Five small lamps on a baby monitor's circuit board must show as separate lights in one narrow window on the front of the case. From the window's centre on the outer face, the window measures 17.7 x 2.7 mm through a 1.6 mm wall, and the lamps stand in a row at 3.6 mm spacing on a board 7.9 mm behind. The part has to close the window flush, stay put when a finger presses on it, and leave the lamps untouched; it is used in house and garden, 30,000 a year.

One piece serves all five lamps, which saves handling four more. Acrylic is clear and moulds well in a polished tool.

The lens, 17.4 x 2.4 mm, fills the wall's 1.6 mm and leaves 0.15 mm a side. Behind it a flange 1.2 mm thick reaches 1.5 mm further all round. It gives the glue a hidden face, and a finger's push tends to part that joint, so the bond has to carry it.

Five round pipes, 2 mm at their tips, run from the flange toward the lamps and stop 1.3 mm above the board, which leaves room for them. Lens, flange and pipes taper along the pull, and the gate sits on the flange, out of sight. Because the pipes join in one lens, a lit lamp spills a little light into its neighbours' places.

CAD program (CadQuery, mm):

```python
"""Light guide.

The origin is the window's centre on the wall's inner face, 1.6 mm behind the outer face; Z points out of the case.
FRONT, INSIDE and PIPE_Z are heights above the seam between the case's halves.
"""

import cadquery as cq

FRONT = 8.4
WALL = 1.6
DRAFT = 1
PIN_DRAFT = 0.6
INSIDE = FRONT - WALL
LAMP_PITCH = 3.6
LENS = (17.4, 2.4)
LENS_RIM = 1.5
LENS_FLANGE = 1.2
PIPE_D = 2
PIPE_Z = 1.8
LAMP_XS = [LAMP_PITCH * k for k in range(-2, 3)]


def pins(places, d, tip, root):
    """Drafted bosses: d across at the tip, wider toward the root."""
    return (
        cq.Workplane("XY", origin=(0, 0, tip))
        .pushPoints(places)
        .circle(d / 2)
        .extrude(root - tip, taper=-PIN_DRAFT)
    )


lens = cq.Workplane("XY").slot2D(*LENS).extrude(WALL, taper=DRAFT)
flange = (
    cq.Workplane("XY")
    .workplane(invert=True)
    .slot2D(*(size + 2 * LENS_RIM for size in LENS))
    .extrude(LENS_FLANGE, taper=DRAFT)
)
pipes = pins([(x, 0) for x in LAMP_XS], PIPE_D, PIPE_Z - INSIDE, -LENS_FLANGE)

result = flange.union(lens).union(pipes)
```
